- Holds the bearing on which a stage light's head tilts, one on the inner face of each yoke arm.
- Datum: tilt axis, with depth measured from the arm's face toward the head.
- Bearing: 15 × 32 × 9 mm, starting at depth 0.
- Arm: 2 mm aluminium with a 28 mm hole, and four 4.5 mm holes on a 21.5 mm radius for M4 × 10 screws from the far side.
- Trunnion: 15 mm round in the bearing, 19 mm from depth 9. Its 46 mm flange turns from depth 13 onward, and the ends of two M4 screws, 17 mm from the axis, stand out of it to depth 12.5.
- In one arm only, a 5 mm hardened stop pin stands 20 mm from the axis, midway between two of the screws, and goes 9 mm deep into the housing. It is hit 6.5 mm beyond the arm's face by a tilt torque of 10 N m.
- Head with accessory: about 5.6 kg, shared by two bearings; the belt adds up to 314 N on one side.
- Number needed: 100 a year.

Depth is the tight dimension, with 12.5 mm before the screw ends in the trunnion's flange. The housing takes 11: a 9 mm seat and a 2 mm lip. The lip's bore is 28 mm, like the arm's hole, so the outer ring is shut in by 2 mm all round on both faces and needs no retaining ring. The trunnion passes with 4.5 mm a side.

A 54 mm outside diameter leaves 3.5 mm of metal on either side of the M4 threads, which run right through.

The stop pin is the hard load: 10 N m at 20 mm is 500 N. Over 9 mm of seat the pressure peaks at 500/45 + 6 × 5,500/(5 × 81) = 93 MPa, well within 6061-T6. The pin is pressed into a 4.98 mm hole.

Both housings get that hole, so one part serves both arms. Seat and face are turned in one chucking to keep them square; the holes follow on the mill.

CAD program (CadQuery, mm):

```python
"""Tilt housing."""

import cadquery as cq

LEAD = 0.5  # lead-in chamfer
PIN_SEAT = 4.98
TILT_BEARING, TILT_HOUSING_D, TILT_HOUSING_T, TILT_SCREWS_R = (15, 32, 9), 54, 11, 21.5  # 6002
TILT_PIN_R = 20

bearing_seat = cq.Workplane("XY").circle(TILT_BEARING[1] / 2).extrude(TILT_BEARING[2])
screw_holes = cq.Workplane("XY").polarArray(TILT_SCREWS_R, 45, 360, 4).circle(4 / 2).extrude(TILT_HOUSING_T)
pin_hole = cq.Workplane("XY").center(TILT_PIN_R, 0).circle(PIN_SEAT / 2).extrude(TILT_HOUSING_T)

result = (
    cq.Workplane("XY")
    .circle(TILT_HOUSING_D / 2)
    .circle(14)
    .extrude(TILT_HOUSING_T)
    .cut(bearing_seat)
    .faces("<Z or >Z")
    .edges()
    .chamfer(LEAD)
    .cut(screw_holes)
    .cut(pin_hole)
)
```
